On a manual tile cutter the tile's edge rests against this part, which sets the cutting angle and carries a sliding side stop.

Datum: the centre of a 12 mm pivot hole in the 2 mm bed, at the bed's top. The tile lies toward −x, and the cutting line is y = 0.

- It turns 45 degrees each way. At square, the tile's edge is at x = −46 mm.
- An M6 stud stands in the bed at x = 43 mm. Its 6 mm square neck rises 2 mm above the bed.
- Tile rests 4.5 mm above the bed on a ridge, which ends under the fence at x = −38 mm. Rubber pads 3 mm high flank the ridge up to x = −41.5 mm.
- The scoring wheel passes over the front edge at 7.35 mm above the bed. Its axle goes no further than x = −29 mm.
- The side stop is 28 mm wide and slides along the fence, centred over the pivot. An M6 screw clamps it 24 mm from the pivot.
- A fixed pointer ends 68 mm behind the pivot.
- Angle and width must be readable.
- A 25 N push at the end must not move it.
- 20,000 a year.

The height is tight. Tile starts at 4.5 mm and the wheel passes at 7.35 mm, so the rule along the front is a 2 mm lip from 5 to 7 mm above the bed. It clears the ridge by 0.5 mm and still meets the tile's edge. The body behind is 3.5 mm thick, with its underside at 3.5 mm, so it swings over the pads.

A casting can carry both scales at no extra work, so I use die-cast aluminium A380. It has ticks every 5 degrees on a bevelled disc of 67 mm radius, and every 5 mm along the rule to 90 mm each side.

The pointer's tip ends at 68 mm, so a disc of that radius would rub or jam on it; 67 mm leaves a gap of 1 mm. With ticks alone, a width would have to be counted out over up to nine long ones. So the long ticks of both scales have figures 3 mm high, sunk 0.3 mm so that the wheel still clears them. They stand upright for a user who looks across the tile.

An 11.9 mm spigot, 2.4 mm long, turns in the bed. Its screw and washer tighten on the spigot and leave the sheet free. A curved slot 9 mm wide follows the stud, and its ends stop the turn at 45 degrees. A runner round the slot stands on the bed, so clamping there does not bend the plate.

Two ribs 2 mm high guide the side stop with 0.4 mm of play. Only the two threads are machined.

CAD program (FreeCAD, mm):

```python
"""Fence. A rule on a protractor; the origin is the pivot, on the bed."""

import math

import FreeCAD as App
import Part
from FreeCAD import Vector

SIDES = (-1, 1)
BED_Z = 25
BASE_T = 2
FENCE_SWING = 45
FENCE_EDGE, FENCE_L, FENCE_BACK, DISC_R = -46, 196, 17.5, 67  # the disc clears the pointer by 1 mm
FENCE_Z, RULE_UNDER_Z, FENCE_UNDER_Z, RIB_H = 32, 30, 28.5, 2
LOCK_R, LOCK_SLOT = 43, 9
SCALE_R, SCALE_ANGLE, SCALE_DROP = 56, 54, 1.5
TICK_W, TICK_DEPTH, TICK_STEP, RULE_L = 0.5, 0.3, 5, 90
FIGURE_H, FIGURE_W, FIGURE_STEP = 3, 1.8, 2.5
# The seven strokes that make up the figures: middle (up, right) and length (up, right)
STROKES = {
    "a": (2, 0, 0, 1),
    "b": (1.5, 0.5, 1, 0),
    "c": (0.5, 0.5, 1, 0),
    "d": (0, 0, 0, 1),
    "e": (0.5, -0.5, 1, 0),
    "f": (1.5, -0.5, 1, 0),
    "g": (1, 0, 0, 1),
}
# The strokes of each figure from 0 to 9
FIGURES = ("abcdef", "bc", "abdeg", "abcdg", "bcfg", "acdfg", "acdefg", "abc", "abcdefg", "abcdfg")
SPIGOT_D = 11.9
SPIGOT_L = BASE_T + 0.4
CLAMP_Y = -24
STOP_W = 28
Z_AXIS = (Vector(0, 0, 0), Vector(0, 0, 1))


def turned(*corners, angle=360):
    """The outline (radius, height) revolved about z, evenly to each side of +x."""
    outline = Part.makePolygon([Vector(r, 0, z) for r, z in corners + corners[:1]])
    solid = Part.Face(outline).revolve(*Z_AXIS, angle)
    return solid.rotated(*Z_AXIS, -angle / 2)


def drafted(x0, x1, length, z, height, angle):
    """A block from x0 to x1, centred in y, that narrows from z on."""
    sections = []
    for h in (0, height):
        inset = abs(h) * math.tan(math.radians(angle))
        a, b, y = x0 + inset, x1 - inset, length / 2 - inset
        corners = [(a, -y), (b, -y), (b, y), (a, y), (a, -y)]
        sections.append(Part.makePolygon([Vector(cx, cy, z + h) for cx, cy in corners]))
    return Part.makeLoft(sections, True, True)


def arc_slot(width, z, depth, angle):
    """A drafted band along the lock stud's path, which lets the fence swing to each side."""
    half = FENCE_SWING - 0.7
    w0 = width / 2
    w1 = w0 - abs(depth) * math.tan(math.radians(angle))
    band = turned(
        (LOCK_R - w0, z), (LOCK_R + w0, z), (LOCK_R + w1, z + depth), (LOCK_R - w1, z + depth),
        angle=2 * half,
    )
    for s in SIDES:
        end = (
            turned((0, z), (w0, z), (w1, z + depth), (0, z + depth), angle=180)
            .rotated(*Z_AXIS, s * 90)
            .translated(Vector(LOCK_R, 0, 0))
            .rotated(*Z_AXIS, s * half)
        )
        band = band.fuse(end)
    return band.removeSplitter()


def number(value):
    """A number in strokes as wide as the ticks, upright toward +x; its foot is at x = 0."""
    rise, across = (FIGURE_H - TICK_W) / 2, FIGURE_W - TICK_W
    digits = str(value)
    boxes = []
    for place, digit in enumerate(digits):
        middle = (place - (len(digits) - 1) / 2) * FIGURE_STEP
        for stroke in FIGURES[int(digit)]:
            up, right, long_up, long_right = STROKES[stroke]
            x, y = TICK_W / 2 + up * rise, -middle - right * across
            length, width = long_up * rise + TICK_W, long_right * across + TICK_W
            boxes.append(Part.makeBox(length, width, 1, Vector(x - length / 2, y - width / 2, 0)))
    return boxes[0].multiFuse(boxes[1:]).removeSplitter()


machined = True

top, parting, under = FENCE_Z - BED_Z, RULE_UNDER_Z - BED_Z, FENCE_UNDER_Z - BED_Z
rib_x = STOP_W / 2 + 0.2
slope = math.tan(math.radians(2))

# rule, with the notch at its zero
sections = []
for z in (parting, top):
    inset = (z - parting) * slope
    x0, x1, y = FENCE_EDGE + inset, FENCE_BACK - inset, FENCE_L / 2 - inset
    r = 1 - inset
    d = r * (1 - math.sqrt(0.5))
    straight = Part.makePolygon(
        [Vector(x0 + r, -y, z), Vector(x1, -y, z), Vector(x1, y, z), Vector(x0 + r, y, z)]
    )
    sections.append(
        Part.Wire(
            straight.Edges
            + [
                Part.Arc(Vector(x0 + r, y, z), Vector(x0 + d, y - d, z), Vector(x0, y - r, z)).toShape(),
                Part.LineSegment(Vector(x0, y - r, z), Vector(x0, r - y, z)).toShape(),
                Part.Arc(Vector(x0, r - y, z), Vector(x0 + d, d - y, z), Vector(x0 + r, -y, z)).toShape(),
            ]
        )
    )
fence = Part.makeLoft(sections, True, True)

tip_x, back_x = FENCE_EDGE + 8, FENCE_EDGE - 8
flank = math.atan2(6, tip_x - back_x)
centre_x = tip_x - 0.8 / math.sin(flank)
sections = []
for z in (parting, top):
    offset = (z - parting) * slope
    r = 0.8 + offset
    y = 6 + offset / math.cos(flank)
    x1, y1 = centre_x + r * math.sin(flank), r * math.cos(flank)
    straight = Part.makePolygon(
        [Vector(x1, y1, z), Vector(back_x, y, z), Vector(back_x, -y, z), Vector(x1, -y1, z)]
    )
    nose = Part.Arc(Vector(x1, -y1, z), Vector(centre_x + r, 0, z), Vector(x1, y1, z)).toShape()
    sections.append(Part.Wire(straight.Edges + [nose]))
fence = fence.cut(Part.makeLoft(sections, True, True))

# body below the parting, and the disc
fence = fence.fuse(drafted(-20, FENCE_BACK, FENCE_L, parting, under - parting, 2))
fence = fence.fuse(
    turned(
        (0, under),
        (DISC_R - (parting - under) * slope, under),
        (DISC_R, parting),
        (DISC_R - (top - parting) * slope, top),
        (0, top),
        angle=180,
    )
)

for x0, x1 in ((rib_x, FENCE_BACK - 0.1), (-rib_x - 3.7, -rib_x)):
    fence = fence.fuse(drafted(x0, x1, FENCE_L - 0.4, top, RIB_H, 8))

# runner and bosses that stand on the bed
fence = fence.fuse(arc_slot(LOCK_SLOT + 8, under, -under, 3))
fence = fence.fuse(
    turned((0, under), (9, under), (8.7, 0), (SPIGOT_D / 2, 0), (SPIGOT_D / 2, -SPIGOT_L), (0, -SPIGOT_L))
)
fence = fence.fuse(
    turned((0, under), (6.8, under), (6.5, 0), (0, 0)).translated(Vector(0, CLAMP_Y, 0))
)
fence = fence.removeSplitter()
fence = fence.cut(arc_slot(LOCK_SLOT, 0, top, 2))

# the bevelled angle scale, and the ticks and figures of both scales
fall = SCALE_DROP / (DISC_R - SCALE_R)
bevel = [(SCALE_R, top), (DISC_R + 1, top - SCALE_DROP - fall), (DISC_R + 1, top)]
fence = fence.cut(turned(*bevel, angle=2 * SCALE_ANGLE))
ticks = []
for angle in range(-FENCE_SWING, FENCE_SWING + 1, TICK_STEP):
    long = 5 if angle % 15 else 9
    tick = (
        Part.makeBox(long + 1, TICK_W, 1, Vector(-long, -TICK_W / 2, -TICK_DEPTH))
        .rotated(Vector(0, 0, 0), Vector(0, 1, 0), math.degrees(math.atan(fall)))
        .translated(Vector(DISC_R, 0, top - SCALE_DROP))
    )
    ticks.append(tick.rotated(*Z_AXIS, angle))
    if angle % 15 == 0:  # on the flat between the stud's washer and the bevel
        figure = number(abs(angle)).translated(Vector(SCALE_R - FIGURE_H - 0.5, 0, top - TICK_DEPTH))
        ticks.append(figure.rotated(*Z_AXIS, angle))
for y in (s * y for s in SIDES for y in range(TICK_STEP, RULE_L + 1, TICK_STEP)):
    corner = Vector(FENCE_EDGE - 1, y - TICK_W / 2, top - TICK_DEPTH)
    ticks.append(Part.makeBox(6 if y % 10 else 10, TICK_W, 1, corner))
    if y % 10 == 0:
        ticks.append(number(abs(y)).translated(Vector(FENCE_EDGE + 10, y, top - TICK_DEPTH)))
fence = fence.cut(Part.makeCompound(ticks))

if machined:
    for y, d in ((0, 5), (CLAMP_Y, 6)):
        fence = fence.cut(Part.makeCylinder(d / 2, 4 * top, Vector(0, y, -2 * top)))

result = fence
Part.show(result)
```
